A small servo motor drives its first reduction through this pinion, which must turn a glass-filled nylon wheel of 51 teeth, module 0.3, profile shift -0.5, at 9.0 mm between axes and at least 5.5:1. Measured from the motor's front face, the wheel's teeth lie between 1.3 and 2.5 mm, the motor's nose ends at 0.7, and a fixed ceiling hangs at 3.2 in a round pocket 4.2 mm across; the steel shaft is knurled, 1.55 mm over the crests and 1.43 in the roots, and ends at 2.9. It runs greased at up to 10,500 rpm and passes 3.2 mN m when stalled, in 200,000 servos a year.

With 51 teeth on the wheel, ten on the pinion would give only 5.1:1, so it has nine, for 5.67:1. Nine plain teeth would be undercut, and a shift of 0.5 module avoids that while matching the wheel's -0.5 at the same centre distance. The tips come to 3.5 mm across, 0.35 mm inside the pocket's wall.

The tooth force is only 3.2 / 1.27 = 2.5 N, so free-cutting brass is ample. It is turned, drilled and parted from rod, then hobbed. The 1.45 mm bore presses on the knurl, 0.1 mm under its crests, and a countersunk mouth starts it straight. A length of 2 mm overlaps the wheel by 0.4 on each side, but the press depth is critical: flush with the shaft's end, the pinion starts 0.9 mm from the motor's front face, only 0.2 clear of the nose and 0.3 below the ceiling. A stop in the press must hold that 0.9 to within 0.1.

CAD program (CadQuery, mm):

```python
"""Motor pinion. Its countersunk end, at z = 0, faces the motor and sits 0.9 mm from the motor's front face."""

from math import acos, cos, pi, radians, sin, tan
import cadquery as cq

# Teeth: module, count, shift, addendum, flank, thinning
PRESSURE_ANGLE, BACKLASH = 20, 0.04
STAGE_1 = ((0.3, 9, 0.5, 0.85, 0.82, 0), (0.3, 51, -0.5, 1.05, 0.6, BACKLASH))  # motor to gear 1


def tip_radius(teeth):
    module, count, shift, addendum, _, _ = teeth
    return module * (count / 2 + shift + addendum)


PIN_CHAMFER = 0.15
PINION_LENGTH = 2
PINION_BORE = 1.45
PINION_MOUTH = 0.1
PINION_D = 2 * tip_radius(STAGE_1[0])


def polar(r, angle):
    return (r * cos(angle), r * sin(angle))


def gear_outline(teeth, first_tooth):
    """Involute spur teeth; one tooth points along first_tooth (degrees)."""
    module, count, shift, _, flank, thinning = teeth
    pressure = radians(PRESSURE_ANGLE)
    pitch_r = module * count / 2
    base_r, tip_r = pitch_r * cos(pressure), tip_radius(teeth)
    foot_r = pitch_r + module * (shift - flank)
    start_r = max(base_r, foot_r)
    involute = lambda a: tan(a) - a
    at_base = (pi / 2 + 2 * shift * tan(pressure) - thinning / module) / count + involute(pressure)
    half = lambda r: at_base - involute(acos(min(base_r / r, 1)))
    radii = [start_r + (tip_r - start_r) * (k / 4) ** 1.5 for k in range(5)]

    outline = cq.Workplane("XY").moveTo(*polar(foot_r, radians(first_tooth) - half(foot_r)))
    for k in range(count):
        middle = radians(first_tooth) + 2 * pi * k / count
        up = [polar(r, middle - half(r)) for r in radii]
        down = [polar(r, middle + half(r)) for r in reversed(radii)]
        if foot_r < base_r:
            outline = outline.lineTo(*up[0])
        outline = (
            outline.threePointArc(up[1], up[2])
            .threePointArc(up[3], up[4])
            .lineTo(*down[0])
            .threePointArc(down[1], down[2])
            .threePointArc(down[3], down[4])
        )
        if foot_r < base_r:
            outline = outline.lineTo(*polar(foot_r, middle + half(foot_r)))
        next_foot = polar(foot_r, middle + 2 * pi / count - half(foot_r))
        outline = outline.tangentArcPoint(next_foot, relative=False)
    return outline.close()


def pinion_outline(stage, toward):
    """A pinion with a tooth toward its wheel."""
    return gear_outline(stage[0], toward)


pinion = (
    cq.Workplane("XY")
    .circle(PINION_D / 2 + 0.005)
    .extrude(PINION_LENGTH)
    .edges("%CIRCLE")
    .chamfer(PIN_CHAMFER)
    .intersect(pinion_outline(STAGE_1, 0).extrude(PINION_LENGTH))
    .faces("<Z")
    .workplane(origin=(0, 0, 0))
    .cskHole(PINION_BORE, PINION_BORE + 2 * PINION_MOUTH, 90)
)

result = pinion
```
